Inside a robot's column, a lifting carriage has to be joined to two linear guide blocks. Design the piece between them. Datum: carriage underside z = 0, middle of the rail x = 0.

- Blocks: each 32 mm wide and 42 mm long, centred at z = 10 and 55. Each has four M3 threads, 4 mm deep, spaced 25 mm across and 20 mm along.
- Carriage: flat back with M5 threads, 10 mm deep, at x = ±23, z = 12 and 48. The back is 62 mm wide and reaches from z = 0 to 60.
- Fixed walls stand at x = ±32.5. Carriage and blocks may be up to 10 mm apart.
- Behind the piece, 16 mm is free beside the blocks.
- Tilting moment from the arm: about 35 N m.
- The blocks must be bolted on before the carriage.
- 120 a year, dry and indoors.

Two screw patterns meet here, and the carriage hides most of one. That calls for a separate plate whose block screws go in from the front, with heads sunk out of the way.

The plate is 60 x 77 x 8 mm, milled from 6061-T6 in two set-ups and anodised. Its width leaves 2.5 mm to each wall. Its ends stand 6 mm beyond the outermost M3 holes.

The eight M3 counterbores are 3.5 mm deep, so the 3 mm heads lie 0.5 mm under the face and the carriage seats flat. An M3 x 8 then has 4.5 mm of plate under its head and 3.5 mm of thread in the block.

Four M5 screws come from behind, beside the blocks, where their heads have 2.7 mm of room. Their rows are 36 mm apart, so the moment pulls with 35 / 0.036 / 2 = 490 N on each, which is light for an M5.

CAD program (CadQuery, mm):

```python
"""Back plate."""

import cadquery as cq

CLEAR = {3: 3.4, 4: 4.5, 5: 5.5, 6: 6.6, 8: 9}
COUNTERBORE = {3: 6.2, 4: 8, 5: 9.5, 6: 11, 8: 15}
SIDES = (-1, 1)
MINI_15 = dict(w=15, h=10, pitch=40, top=16, block=(32, 42), holes=(25, 20))  # miniature rail 15
BLOCKS_Z = (10, 55)
BACK_PLATE = (60, 8, -6, 71)
BACK_PLATE_SCREWS = [(s * 23, z) for s in SIDES for z in (12, 48)]


def corners(size, centre=(0, 0)):
    return [(centre[0] + i * size[0] / 2, centre[1] + j * size[1] / 2) for i in SIDES for j in SIDES]


BLOCK_SCREWS = [spot for z in BLOCKS_Z for spot in corners(MINI_15["holes"], (0, z))]

w, t, low, top = BACK_PLATE
front = cq.Workplane("XZ")

result = (
    front.center(0, (low + top) / 2)
    .rect(w, top - low)
    .extrude(-t)
    .edges("|Y")
    .fillet(3)
    .copyWorkplane(front)
    .pushPoints(BLOCK_SCREWS)
    .cboreHole(CLEAR[3], COUNTERBORE[3], 3.5)
    .copyWorkplane(front)
    .pushPoints(BACK_PLATE_SCREWS)
    .hole(CLEAR[5])
)
```
